A refrigerant capillary, 3 mm outside and 1.6 mm inside, must enter a stainless plate heat exchanger through this connection, which is furnace brazed with copper into a 24 mm hole in the exchanger's 8 mm cover. Measured from the cover's outer face, a 20 mm gallery begins 8 mm inward on the same axis, the capillary's end lies 7 mm outward, and a 10 mm foam pad with a 27 mm hole must grip the connection. The capillary is torch brazed later, the refrigerant arrives near 0 °C and may reach 34 bar, and the yearly need is 1,000.

Two brazed joints and a spray of boiling refrigerant meet in this small piece. It is turned from 316 stainless, which suits the furnace and the cover.

A 23.9 mm spigot fills the cover's 8 mm thickness with 0.05 mm of gap all round, which copper fills by capillary action. The 28 mm collar gives a shoulder on the cover and is 1 mm larger than the foam's hole. It stands 22 mm out, so 12 mm shows beyond the pad.

The capillary fits a 3.1 mm hole. From the other end I drill a 12 mm chamber, 14 mm deep plus the drill's point, where the jet can spread before the gallery. The two holes meet 8.7 mm above the cover, which leaves 13.3 mm of socket. The tube's end therefore stands 1.7 mm clear inside the chamber, where creeping filler is less likely to block its mouth.

Edges are chamfered 0.5 mm for easy entry.

The model, in CadQuery:

```python
"""Capillary stub."""

from math import radians, tan
import cadquery as cq

COVER_T = 8
STUB_D, STUB_L, STUB_HOLE, PLAY = 28, 22, 24, 0.1  # PLAY: the gap of a brazed socket
EDGE = 0.5
FINE = (3, 0.7, 10)


def drill(z, d, depth):
    """A blind hole that ends in the drill's point."""
    tip = d / 2 / tan(radians(59))
    return (
        cq.Workplane("XZ")
        .polyline([(0, z), (d / 2, z), (d / 2, z + depth), (0, z + depth + tip)])
        .close()
        .revolve(360, (0, 0, 0), (0, 1, 0))
    )


def stub(bore, spigot=COVER_T):
    """Its shoulder lies on z = 0, and its spigot below."""
    return (
        cq.Workplane("XY")
        .circle(STUB_D / 2)
        .extrude(STUB_L)
        .union(cq.Workplane("XY").circle((STUB_HOLE - PLAY) / 2).extrude(-spigot))
        .faces("<Z or >Z")
        .edges()
        .chamfer(EDGE)
        .faces(">Z")
        .workplane(origin=(0, 0, STUB_L))
        .hole(bore)
    )


SPRAY = (12, 14)  # the room into which the capillary sprays

result = stub(FINE[0] + PLAY).cut(drill(-COVER_T, *SPRAY))
```
